Inside a parking brake lever, a thumb button has to move a pawl some 200 mm away, both ways. This part links them. Datum: the centre of the pawl's knob; x toward the button, y toward the arm's back, in mm.

- Knob: 8 mm round, 5 mm thick, on a tail that comes up from below. It swings 6 mm back from the datum on a 36 mm radius.
- Channel: 6 mm wide, its back at y = 10, open below.
- At x = 180 the link passes an 8 mm ring, centred on y = 1.
- The button snaps on at y = 1. It has a slit 4.3 mm wide, a catch window from x = 197.5 to 201.8, and a floor at x = 214.
- A spring pushes the button outward with 13 to 19 N.
- Range -30 to 80 °C; greased.
- 150,000 a year.

The forces are small and the ends need shapes, so I mould the link in PA6-GF30, which is stiff enough over 222 mm. It parts on its middle plane.

At 5.4 mm thick it leaves 0.3 mm on each side in the channel, which guides it and keeps it from bowing sideways. The long part is an I-section, 8 mm high with a 2 mm web and 2 mm flanges, for even walls.

The rear end is a head with a notch 8.3 mm wide, open below, that drops over the knob. It drives the pawl both ways. The roof has 0.3 mm of room for the knob's arc.

Toward the button it narrows to a 4 × 4 mm stem. Two barbs stand out 0.8 mm each, so the stem is 5.6 mm across there and still passes the 8 mm ring. Their sloped fronts open the button's slit, and their square backs hold it.

The part in FreeCAD (millimetres):

```python
"""Release rod, drawn about the lever's main pivot: the brief's datum, the knob's centre, is at KNOB (94.5, 67.5); x and y run the same way."""

import FreeCAD as App
import Part
from FreeCAD import Vector

PLAY = 0.3  # running fits
PLATE_T = 5
DIMPLE_H = 0.4
SIDE_PLAY = 0.2
ARM_GAP = PLATE_T + 2 * DIMPLE_H + SIDE_PLAY
ARM_END = 274
PAWL_PIN = (91.5, 31.5)
BUTTON_AXIS = 68.5
BUTTON_TRAVEL = 6
BUTTON_FLOOR = 308.5
KNOB = (PAWL_PIN[0] + BUTTON_TRAVEL / 2, 67.5)
KNOB_D = 8
ROD_T, ROD_H, ROD_WALL, ROD_TOP, ROD_HEAD_L = ARM_GAP - 2 * PLAY, 8, 2, 75.5, 17
STEM_START, STEM_H = ARM_END - 4, 4
BARB_AT, BARB_L, BARB_H = 292, 4, 0.8


def outline(corners, thickness):
    """A plate centred on XY through corners (x, y) or (x, y, radius)."""
    points = [Vector(c[0], c[1], -thickness / 2) for c in corners]
    plate = Part.Face(Part.makePolygon(points + points[:1])).extrude(Vector(0, 0, thickness))
    for x, y, *radius in corners:
        if radius:
            corner = Vector(x, y, 0)
            edge = min(plate.Edges, key=lambda e: e.CenterOfMass.distanceToPoint(corner))
            plate = plate.makeFillet(radius[0], [edge])
    return plate


low, notch, tip = BUTTON_AXIS - ROD_H / 2, (KNOB_D + PLAY) / 2, BUTTON_FLOOR - PLAY
rear, front, roof = KNOB[0] - ROD_HEAD_L / 2, KNOB[0] + ROD_HEAD_L / 2, KNOB[1] + KNOB_D / 2 + PLAY
stem = [(STEM_START - ROD_H, ROD_H / 2, 3), (STEM_START, STEM_H / 2, 3), (BARB_AT, STEM_H / 2), (BARB_AT, STEM_H / 2 + BARB_H),
        (BARB_AT + 1, STEM_H / 2 + BARB_H), (BARB_AT + BARB_L, STEM_H / 2), (tip, STEM_H / 3, 1)]
rod = outline([(rear, low, 1.5), (KNOB[0] - notch, low, 1), (KNOB[0] - notch, roof, 3), (KNOB[0] + notch, roof, 3), (KNOB[0] + notch, low, 1),
               *[(x, BUTTON_AXIS - y, *r) for x, y, *r in stem], *[(x, BUTTON_AXIS + y, *r) for x, y, *r in reversed(stem)],
               (front + ROD_H, low + ROD_H, 5), (KNOB[0] + notch, ROD_TOP, 5), (rear, ROD_TOP, 5)], ROD_T)

groove_r, groove_z = ROD_H / 2 - ROD_WALL, ROD_WALL / 2
a = Vector(front, BUTTON_AXIS - groove_r, groove_z)
b = Vector(stem[0][0], BUTTON_AXIS - groove_r, groove_z)
c = Vector(stem[0][0], BUTTON_AXIS + groove_r, groove_z)
d = Vector(front, BUTTON_AXIS + groove_r, groove_z)
groove = Part.Face(Part.Wire([
    Part.LineSegment(a, b).toShape(),
    Part.Arc(b, Vector(stem[0][0] + groove_r, BUTTON_AXIS, groove_z), c).toShape(),
    Part.LineSegment(c, d).toShape(),
    Part.Arc(d, Vector(front - groove_r, BUTTON_AXIS, groove_z), a).toShape(),
])).extrude(Vector(0, 0, ROD_T))
relief = Part.makeBox(ARM_END, 2 * ROD_H, ROD_T, Vector(stem[0][0], BUTTON_AXIS - ROD_H, STEM_H / 2))
for cutter in (groove, relief):
    rod = rod.cut(cutter).cut(cutter.mirror(Vector(0, 0, 0), Vector(0, 0, 1)))

result = rod.removeSplitter()
Part.show(result)
```
